A 40 x 20 mm servo needs a lower cover that closes its electronics, anchors the screws clamping the housing and carries heat away from the motor driver. With z = 0 at the servo's floor and x from its centre, the cover meets the middle case at 11.5, where locating lips follow a 37.76 x 17.76 outline with cut corners; four M2 screws on 36 x 16 come down to 7.3. It must clear a 17 mm motor at x 10.3, with solder tags down to 1.8, and let two connectors, 9.9 wide and spanning 6.55 to 11.45, lie flush in the long walls at x -5.5. The driver's underside is at 4.35, x -13.6, and meets a 6 x 6 x 1 mm soft pad to be squeezed by 0.15. Indoor use, 3,000 a year.

The cover has to conduct heat and hold M2 threads, so it is aluminium 6061-T6. At 3,000 a year I mill it from bar in two set-ups rather than pay for a casting die, then anodise it.

The pocket is 37.8 x 17.8 mm, which leaves 1.1 mm walls and 0.02 mm per side on the lips. Cutting its corners off leaves about 1 mm of metal round each thread. The screws engage from the seam at 11.5 down to 7.3, 4.2 mm or about two diameters. The holes are blind, so the underside stays closed.

The floor is 1.2 mm thick under the motor, 0.6 mm below the solder tags. Beyond x = -10 it steps up to 3.5 mm. That puts 0.85 mm between the step and the driver, so the 1 mm pad is squeezed by the 0.15 mm asked for.

A notch 10.2 mm wide and 5.3 mm deep in each long wall opens at the seam, so the cover closes upwards round connectors already soldered to their board.

CAD program (FreeCAD, mm):

```python
"""Bottom case."""

import FreeCAD as App
import Part
from FreeCAD import Vector

CASE_L, CASE_W, CASE_R = 40, 20, 2
LOWER_SEAM = 11.5
EDGE = 0.2
SCREW_X, SCREW_Y = 36, 16
NOTCH_X, NOTCH_W, NOTCH_H = -5.5, 10.2, 5.3
WALL, FLOOR, ROOM_CORNER, ROOM_R = 1.1, 1.2, 4.6, 3.5
LEAD_IN = 0.3
PEDESTAL_END = -10
CASE_SCREW_D = 2
CASE_SCREW_PITCH = 0.4
CASE_TAP_DEPTH, CASE_DRILL_DEPTH = 5, 6.2
BOARD_T = 1
DRIVER_H = 1.2
PAD_T = 1
PAD_SQUEEZE = 0.15
SOCKET_H = 4.9
SOCKET_PLAY = 0.05
BOARD_TOP = LOWER_SEAM - SOCKET_PLAY - SOCKET_H
BOARD_Z = BOARD_TOP - BOARD_T
PEDESTAL_TOP = BOARD_Z - DRIVER_H - PAD_T + PAD_SQUEEZE
CASE_SCREWS = [(x * SCREW_X / 2, y * SCREW_Y / 2) for x, y in ((-1, -1), (1, -1), (1, 1), (-1, 1))]


def edges_at(shape, z):
    return [e for e in shape.Edges if all(abs(v.Z - z) < 1e-5 for v in e.Vertexes)]


def prism(outline, bottom, top, radius):
    """An upright block with rounded corners."""
    points = [Vector(x, y, bottom) for x, y in outline]
    face = Part.Face(Part.makePolygon(points + points[:1]))
    block = face.extrude(Vector(0, 0, top - bottom))
    upright = [e for e in block.Edges if abs(e.Vertexes[0].Z - e.Vertexes[-1].Z) > 1e-5]
    return block.makeFillet(radius, upright)


def case_outline():
    x, y = CASE_L / 2, CASE_W / 2
    return [(-x, -y), (x, -y), (x, y), (-x, y)]


def room_outline():
    """The pocket; its corners are cut off to leave metal round the screws."""
    x, y, c = CASE_L / 2 - WALL, CASE_W / 2 - WALL, ROOM_CORNER
    return [(c - x, -y), (x - c, -y), (x, c - y), (x, y - c),
            (x - c, y), (c - x, y), (-x, y - c), (-x, c - y)]


def floor_outline():
    """The deep part of the bottom case's pocket; the rest is a step that carries the thermal pad."""
    y = CASE_W / 2 - WALL
    return room_outline()[1:5] + [(PEDESTAL_END, y), (PEDESTAL_END, -y)]


case = prism(case_outline(), 0, LOWER_SEAM, CASE_R)
case = case.makeChamfer(EDGE, edges_at(case, 0))
case = case.cut(prism(room_outline(), PEDESTAL_TOP, LOWER_SEAM, ROOM_R))
room_rim = [
    e for e in edges_at(case, LOWER_SEAM)
    if all(abs(v.X) < CASE_L / 2 - WALL / 2 and abs(v.Y) < CASE_W / 2 - WALL / 2 for v in e.Vertexes)
]
case = case.makeChamfer(LEAD_IN, room_rim)
case = case.cut(prism(floor_outline(), FLOOR, PEDESTAL_TOP, ROOM_R))

# a notch in each long wall
notch = Part.makeBox(NOTCH_W, CASE_W, NOTCH_H,
                     Vector(NOTCH_X - NOTCH_W / 2, -CASE_W / 2, LOWER_SEAM - NOTCH_H))
case = case.cut(notch)

for x, y in CASE_SCREWS:
    top = Vector(x, y, LOWER_SEAM)
    case = case.cut(Part.makeCylinder(CASE_SCREW_D / 2, CASE_TAP_DEPTH, top, Vector(0, 0, -1)))
    case = case.cut(Part.makeCylinder((CASE_SCREW_D - CASE_SCREW_PITCH) / 2, CASE_DRILL_DEPTH,
                                      top, Vector(0, 0, -1)))

result = case.removeSplitter()
Part.show(result)
```
